When a pair of rotor arms is pushed onto a multicopter's boom, its electrical contacts must mate unseen. Design the body that holds the arm-side contacts. Datum: the inner end of the arms' hollow spigot; x points outward, into the spigot.

- Spigot bore: 15 × 29 mm, corners 6.5 mm. An M4 screw from each side presses inward at x = 5, 5 mm below the axis.
- Boom: 26 × 36 mm inside.
- Mating socket: nose 14.5 × 28.5 mm, chamfered 1 mm round its face, which lies at x = −2.5. It can float sideways by 0.5 mm.
- Contacts, 12 mm long bodies (y, z): four power, 4.4 mm round, at (±3.2, ±8); signal, 4 × 6 mm, at (3, 0); coaxial, 3.8 mm round, at (−3.4, 0). Pins project up to 7 mm from x = −2.
- Wires are soldered from the spigot side.
- No pin may touch before the socket is lined up.
- 400 a year.

The pins reach x = −9, so something must catch the socket before that. A shroud runs out to x = −12, 3 mm past the longest pins. It is 15 × 29 mm inside, which gives the socket's nose 0.25 mm of play a side. With the nose's 1 mm chamfer it catches a socket up to 1.25 mm off centre, more than the 0.5 mm of float; the floating socket follows it into line.

Outside, the shroud measures 17.4 × 31.4 mm with 1.2 mm walls. It clears the boom and is larger than the spigot's bore, so the 2 mm flange behind it stops the plug at the right depth. A 10 mm neck, 0.15 mm smaller than the bore on each side, goes into the spigot, where the two screws hold it.

The contacts' seats run right through neck and flange, 12 mm deep, with 0.1 mm all round for glue. About 1.8 mm of plastic separates neighbouring power contacts.

PA12 insulates, and sintering forms shroud and seats without a mould.

The model, in build123d:

```python
"""Arm plug. Its shroud gathers the socket's nose before the pins meet; x = 0 is the spigot's end."""

from build123d import *

BOND = 0.1
LEAD_IN = 0.5
TUBE_PLAY = 0.15
SPIGOT_BORE = (15, 29, 6.5)
PLUG_L, PLUG_FLANGE, SHROUD_L, SHROUD_WALL = 10, 2, 10, 1.2
CONTACTS = {"Power": [(y, z) for z in (8, -8) for y in (3.2, -3.2)], "Signal": [(3, 0)], "Coaxial": [(-3.4, 0)]}
BULLET = (4.4, 3.5)
COAXIAL = (3.8, 2.4)
HEADER = (4, 6)
X = Vector(1, 0, 0)
UNDER = (Align.CENTER, Align.CENTER, Align.MAX)


def seat(point, out):
    """A place on a face, with z pointing out of it."""
    return Plane(origin=point, z_dir=out).location


def drill(points, out, d, depth):
    with Locations(*(seat(p, out) for p in points)):
        Cylinder(d / 2, depth, align=UNDER, mode=Mode.SUBTRACT)


def block(x, y, z, mode=Mode.ADD):
    with Locations((sum(x) / 2, sum(y) / 2, sum(z) / 2)):
        Box(abs(x[1] - x[0]), abs(y[1] - y[0]), abs(z[1] - z[0]), mode=mode)


def about(width, centre=0):
    return centre - width / 2, centre + width / 2


def spigot_bore(grow=0):
    with BuildSketch() as bore:
        RectangleRounded(SPIGOT_BORE[0] + 2 * grow, SPIGOT_BORE[1] + 2 * grow, SPIGOT_BORE[2] + grow)
    return bore.sketch


def contacts(kind, x):
    return [(x, y, z) for y, z in CONTACTS[kind]]


def contact_seats(x, depth):
    """The contacts are bonded in while mated with a master, which lines them up."""
    drill(contacts("Power", x), X, BULLET[0] + 2 * BOND, depth)
    drill(contacts("Coaxial", x), X, COAXIAL[0] + 2 * BOND, depth)
    for _, y, z in contacts("Signal", x):
        block((x - depth, x), about(HEADER[0] + 2 * BOND, y), about(HEADER[1] + 2 * BOND, z), Mode.SUBTRACT)


with BuildPart() as plug:
    extrude(Plane.YZ * spigot_bore(-TUBE_PLAY), PLUG_L)
    chamfer(plug.edges().group_by(Axis.X)[-1], LEAD_IN)
    extrude(Plane.YZ * spigot_bore(SHROUD_WALL), -PLUG_FLANGE - SHROUD_L)
    extrude(Plane.YZ.offset(-PLUG_FLANGE) * spigot_bore(), -SHROUD_L, mode=Mode.SUBTRACT)
    contact_seats(PLUG_L, PLUG_L + PLUG_FLANGE)

result = plug.part
```
